Link between a servo and a control surface on a small drone.

- The servo's axis lies 45 mm ahead of the hinge and 1.8 mm above it; the two axes are parallel.
- Servo arm and horn are both 17 mm long and point the same way. Their eyes are 1.65 mm in diameter and lie in one plane. The arm is 1.5 mm thick, the horn 2 mm.
- Both swing 25 degrees each way, and the link must push as well as pull.
- A stalled servo puts up to 12 N into it, at full travel.
- Crimped stops, 2 mm long, keep it in the eyes.
- The flight controller trims the neutral position, so no adjuster is needed.
- It hangs in the open air under the wing. 80 a year.

Equal arms make this a parallelogram, so the link's length is simply the distance between the axes: √(45² + 1.8²) = 45.04 mm between its two legs.

I bend it from 1.6 mm stainless wire, which needs no coating outdoors and leaves 0.05 mm of play in each eye. Both legs point the same way, so it enters arm and horn from one side. They bend on a 2.4 mm radius and reach far enough past the eyes for the crimped stops.

The straight part runs 3.6 mm beside the eyes' plane, and that offset governs the stress: 12 x 3.6 = 43 N mm on a section modulus of 0.40 mm³ gives about 107 MPa, plus 6 MPa of direct load. That is low for this wire. Buckling over 45 mm would take some 300 N.

The model, in CadQuery:

```python
"""Pushrod. A wire with both ends bent toward +x; the first leg lies on the x axis."""

import math
import cadquery as cq

LINK, SERVO_Z = 45, 1.8  # the servo's axis ahead of the hinge and above it
ROD_D = 1.6
ROD_BEND = 2.4
ROD_SIDE = 3.6
ROD_LEG = 7.2


def across(x):
    """The plane square to the x axis at x, for the wire's section."""
    return cq.Workplane("YZ", origin=(x, 0, 0))


ROD_SPAN = math.hypot(LINK, SERVO_Z)

path = (
    cq.Workplane("XY")
    .moveTo(ROD_LEG - ROD_SIDE, 0)
    .lineTo(-ROD_SIDE + ROD_BEND, 0)
    .tangentArcPoint((-ROD_SIDE, ROD_BEND), relative=False)
    .lineTo(-ROD_SIDE, ROD_SPAN - ROD_BEND)
    .tangentArcPoint((-ROD_SIDE + ROD_BEND, ROD_SPAN), relative=False)
    .lineTo(ROD_LEG - ROD_SIDE, ROD_SPAN)
    .wire()
)

pushrod = across(ROD_LEG - ROD_SIDE).circle(ROD_D / 2).sweep(path)

result = pushrod
```
